Once its catch is released, a camera's 47 g battery should come out of its bay by about 5 mm, so that fingers can grip it, with a starting push of 3 to 5 N. The push comes from the bay's end wall, which a 1.7 mm screw with a 3 mm head enters; from that screw's axis, the loaded pack's end face lies 3.1 mm off the wall and runs from 5 mm on one side to 31.4 mm on the other. Along that longer way the space is free for 28 mm, the other way for 3.5 mm, and across it for 5.0 mm to the bay's floor and 3.0 mm to the battery terminal; yearly need is 100,000.

A coil spring has little room in a 3.1 mm gap, but a leaf can lie almost flat there. This one is 301 spring stainless, 0.25 mm thick and 7.4 mm wide, which just passes between floor and terminal.

Its 5 mm foot has a 1.9 mm hole and is clamped under the head of the wall's screw, so it needs no fixing of its own. A bend of 1.5 mm radius leads into a leg 19 mm long, whose tip presses on the pack about 21 mm from the screw.

Under the pack the leg stands at 8.8 degrees. It is bent 16 degrees steeper when free, which lifts the tip by 5 mm. At 0.8 N/mm that is 4 N to start with. The root then sees about 1,000 MPa, so the strip must be hard and the bend gentle. A progressive die makes it.

The part in FreeCAD (millimetres):

```python
"""Battery spring."""

import math

import FreeCAD as App
import Part
from FreeCAD import Vector

WALL = 1.2
PLAY = 0.2
CLEAR = 1.9
FRONT = 4
SKIN = 0.8
FLOOR = FRONT + SKIN + WALL
COVER_SCREWS = [(9.6, 22), (79, 11), (92.5, 22)]
EJECTOR_T, EJECTOR_Z, EJECTOR_FOOT, EJECTOR_R = 0.25, (FLOOR + PLAY, 13.6), (-3, 2), 1.5
EJECTOR_BEND = (8.8, 19)


def leaf(t, x, span, r, bend):
    """A strip that lies flat along y over span, and goes on through an upward bend of an angle and a length."""
    angle, length = math.radians(bend[0]), bend[1]

    def at(radius, a, along=0):
        """The point at a radius and an angle of the bend, or further along its tangent."""
        return Vector(
            min(x),
            span[1] + radius * math.sin(a) + along * math.cos(a),
            r + t - radius * math.cos(a) + along * math.sin(a),
        )

    bottom = [Vector(min(x), y, 0) for y in span]
    top = [Vector(min(x), y, t) for y in span]
    outer, inner = at(r + t, angle), at(r, angle)
    outer_end, inner_end = at(r + t, angle, length), at(r, angle, length)
    edges = [
        Part.LineSegment(bottom[0], bottom[1]).toShape(),
        Part.Arc(bottom[1], at(r + t, angle / 2), outer).toShape(),
        Part.LineSegment(outer, outer_end).toShape(),
        Part.LineSegment(outer_end, inner_end).toShape(),
        Part.LineSegment(inner_end, inner).toShape(),
        Part.Arc(inner, at(r, angle / 2), top[1]).toShape(),
        Part.LineSegment(top[1], top[0]).toShape(),
        Part.LineSegment(top[0], bottom[0]).toShape(),
    ]
    return Part.Face(Part.Wire(edges)).extrude(Vector(max(x) - min(x), 0, 0))


spring = leaf(EJECTOR_T, [COVER_SCREWS[1][1] - z for z in EJECTOR_Z], EJECTOR_FOOT, EJECTOR_R, EJECTOR_BEND)
result = spring.cut(Part.makeCylinder(CLEAR / 2, EJECTOR_T))
Part.show(result)
```
